- The upper housing at the end of a drone's arm. It carries motor and speed controller, and shrouds the motor.
- Datum: where the motor's upright axis crosses the arm's; the arm lies toward -x.
- Arm: carbon tube, 20 mm outside and 18 mm inside, ending at x = -4. It has a 3 mm pin hole in its underside at x = -25.
- Motor plate: 54 mm in diameter, underside at z = 12, with captive M3 nuts at (±15, ±16). The bell turning above it is 53 mm in diameter. The motor's leads pass down through the plate in a rubber grommet centred at (20.8, 0), whose lip, 8 mm along x and 15 mm along y, stands 1 mm below the plate.
- Speed controller: hung by two ears, their tops at z = -17.5, with holes at (5, ±21.6).
- A lower cover meets it at z = 0, 35 mm in radius, with M3 screws at (-5, ±25).
- Propeller blades pass as low as z = 32 at 36 mm radius.
- Load: 31 N upward thrust and 0.75 N m of motor torque, with vibration and rain.
- 240 a year.

Shell, sleeve, bosses and ribs meet at awkward angles, which suits laser-sintered PA12, built upright.

The shell is 1.3 mm thick and ends at z = 29.5, below the blades. Its 56 mm mouth leaves 1.5 mm round the bell.

Nylon creeps under a screw's clamp, and vibration would then loosen the motor. The four bosses therefore have 5.4 mm bores for bonded metal sleeves, 9 mm long, so that the motor plate is clamped metal to metal. Ribs tie the bosses to the wall and to the arm's sleeve.

The sleeve encloses the tube for 27 mm, with 0.2 mm for glue all round. A hole for a 3 mm pin clocks it on the arm, and a small lip covers the tube's cut edge, where leads pass.

Two posts reach down to z = -17.5 for the speed controller, and two bosses at the seam take threaded inserts for the cover.

The part in CadQuery (millimetres):

```python
"""Pod cowl. Shrouds the motor, and carries its plate and the speed controller. Its sleeve is bonded all round the arm, a peg clocks it, and a lip covers the tube's edge."""

import math
import cadquery as cq

GLUE_GAP = 0.4
INSERT_DEPTH = 5.5
ARM_D = 20
ARM_WALL = 1
ARM_TIP = -4
PEG_D = 3
PEG_X = -25
PEG_Z = -14
POD_R, POD_WALL, POD_NECK, POD_NECK_D = 35, 1.3, -41, 25
SLEEVE_D, SLEEVE_FROM = 23.4, -31
COWL_SIDE = ((POD_R, 0), (34, 15), (30.8, 28))
COWL_TOP, COWL_MOUTH_R = 29.5, 28
PLATE_SCREWS = [(x * 15, y * 16) for x in (1, -1) for y in (1, -1)]
LIMITER = (5, 9)
CUP_SCREWS = [(-5, 25), (-5, -25)]
MOTOR_PLATE_Z, MOTOR_PLATE_T, MOTOR_PLATE_D = 12, 2, 54
MOTOR_Z = MOTOR_PLATE_Z + MOTOR_PLATE_T
PHASE_R = 20.8
ESC_Z = -17.5
ESC_SCREWS = [(5, 21.6), (5, -21.6)]


def outline(*corners, plane="XZ"):
    """A sketch through corners (u, v), or (u, v, radius) where they are rounded."""
    points = [c[:2] for c in corners]
    sketch = cq.Sketch().polygon(points + points[:1])
    for u, v, *radius in corners:
        if radius:
            sketch = sketch.reset().vertices(cq.selectors.NearestToPointSelector((u, v, 0))).fillet(radius[0])
    return cq.Workplane(plane).placeSketch(sketch)


def posts(points, z0, z1, d):
    return cq.Workplane("XY", origin=(0, 0, min(z0, z1))).pushPoints(points).circle(d / 2).extrude(abs(z1 - z0))


def block(xs, ys, zs):
    size = [abs(b - a) for a, b in (xs, ys, zs)]
    return cq.Workplane("XY").box(*size).translate((sum(xs) / 2, sum(ys) / 2, sum(zs) / 2))


CENTRE = [(0, 0)]


def shoulder(flank, after, radius):
    """Start, middle and end of the round between the flank's arc and the line on to the point after."""
    start, middle, corner = [cq.Vector(r, z, 0) for r, z in flank]
    arc = cq.Edge.makeThreePointArc(start, middle, corner)
    centre, arc_r = arc.arcCenter(), arc.radius()
    along = (cq.Vector(*after, 0) - corner).normalized()
    inward = cq.Vector(-along.y, along.x, 0)
    offset = corner + inward * radius - centre
    b = offset.dot(along)
    t = -b - math.sqrt(b**2 - offset.dot(offset) + (arc_r - radius) ** 2)
    hub = centre + offset + along * t
    points = (
        hub + (hub - centre).normalized() * radius,
        hub + (corner - hub).normalized() * radius,
        corner + along * t,
    )
    return [(p.x, p.y) for p in points]


def pod_body(side, end, inset=0.0):
    """Half a pod as a solid, from the seam to the height end, less a skin of inset."""
    flank = [(r - inset, z) for r, z in side]
    corner = [] if side[-1][1] == end else [(side[-1][0] - inset - 1.5, end)]
    path = [*corner, (0, end), (0, side[0][1])]
    round_start, round_middle, round_end = shoulder(flank, path[0], 2)
    return (
        cq.Workplane("XZ")
        .moveTo(*flank[0])
        .threePointArc(flank[1], round_start)
        .threePointArc(round_middle, round_end)
        .polyline(path, includeCurrent=True)
        .close()
        .revolve(360, (0, 0, 0), (0, 1, 0))
    )


def pod_neck():
    """The half of the neck round the arm above the seam."""
    return outline(
        (POD_NECK, 0),
        (-29, 0),
        (-29, POD_NECK_D / 2 + 2),
        (-32, POD_NECK_D / 2 + 2),
        (-36, POD_NECK_D / 2, 5),
        (POD_NECK, POD_NECK_D / 2 - 0.5, 0.8),
        plane="XY",
    ).revolve(180, (0, 0, 0), (1, 0, 0))


def pod_rib(x, y, z0, z1):
    """A rib from a screw boss to the wall."""
    return (
        cq.Workplane("XY")
        .box(POD_R, POD_WALL, abs(z1 - z0), centered=(False, True, False))
        .rotate((0, 0, 0), (0, 0, 1), math.degrees(math.atan2(y, x)))
        .translate((x, y, min(z0, z1)))
    )


ledge, seat, lip = MOTOR_PLATE_Z - 1.2, MOTOR_PLATE_Z - LIMITER[1], ARM_D / 2 - ARM_WALL
cowl = (
    pod_body(COWL_SIDE, COWL_TOP)
    .cut(pod_body(COWL_SIDE, COWL_SIDE[-1][1], POD_WALL))
    .cut(posts(CENTRE, MOTOR_Z, COWL_TOP, 2 * COWL_MOUTH_R))
)

pilot = MOTOR_PLATE_D / 2 + 0.25
plate_ring = outline(
    (24.5, ledge),
    (33.6, ledge),
    (33.5, MOTOR_Z - 0.5),
    (pilot + 0.4, MOTOR_Z - 0.5),
    (pilot, MOTOR_Z - 1),
    (pilot, MOTOR_PLATE_Z),
    (24.5, MOTOR_PLATE_Z),
).revolve(360, (0, 0, 0), (0, 1, 0))
cowl = cowl.union(plate_ring)
cowl = cowl.cut(posts([(PHASE_R - 3.5, 0)], ledge, MOTOR_PLATE_Z, 20))  # room for the grommet

rib_limit = pod_body(COWL_SIDE, COWL_TOP, POD_WALL / 2)
for x, y in PLATE_SCREWS + ESC_SCREWS + CUP_SCREWS:
    cowl = cowl.union(pod_rib(x, y, seat, MOTOR_PLATE_Z).intersect(rib_limit))

cowl = cowl.union(posts(PLATE_SCREWS, seat, MOTOR_PLATE_Z, 9))
for x, y in PLATE_SCREWS[:2]:  # ribs from the outer bosses to the inner ones, and on to the sleeve
    cowl = cowl.union(block((-x, x), (y - 0.8, y + 0.8), (seat, ledge)))
    cowl = cowl.union(block((-x - 2, 2 - x), (y / 2, y), (seat, 8)))
cowl = cowl.union(posts(CUP_SCREWS, 0, 7, 8))
cowl = cowl.union(posts(ESC_SCREWS, ESC_Z, 8, 7))
for x, y in ESC_SCREWS:
    inner = math.copysign(PLATE_SCREWS[0][1], y)
    cowl = cowl.union(block((CUP_SCREWS[0][0], PLATE_SCREWS[0][0]), (inner, y), (seat, seat + 1.5)))
    cowl = cowl.union(block((x - 1, x + 1), (inner, y), (seat, 8)))

sleeve = outline(
    (SLEEVE_FROM, 0),
    (ARM_TIP, 0),
    (ARM_TIP, lip),
    (ARM_TIP + 1.5, lip, 0.6),
    (ARM_TIP + 1.5, SLEEVE_D / 2),
    (SLEEVE_FROM, SLEEVE_D / 2),
    plane="XY",
).revolve(360, (0, 0, 0), (1, 0, 0))
arm = cq.Workplane("YZ", origin=(POD_NECK, 0, 0)).circle((ARM_D + GLUE_GAP) / 2).extrude(ARM_TIP - POD_NECK)

cowl = (
    cowl.union(pod_neck())
    .union(sleeve)
    .union(posts([(PEG_X, 0)], PEG_Z, 0, 7))
    .cut(posts(CENTRE, MOTOR_PLATE_Z, MOTOR_Z + 1, 2 * pilot))
    .cut(arm)
    .cut(posts([(PEG_X, 0)], PEG_Z, 0, PEG_D + 0.1))
    .cut(posts(PLATE_SCREWS, seat, MOTOR_PLATE_Z, LIMITER[0] + GLUE_GAP))
    .cut(posts(CUP_SCREWS, 0, INSERT_DEPTH, 4))
    .cut(posts(ESC_SCREWS, ESC_Z, ESC_Z + 9, 2.4))  # for 2.9 mm tapping screws
)

result = cowl
```
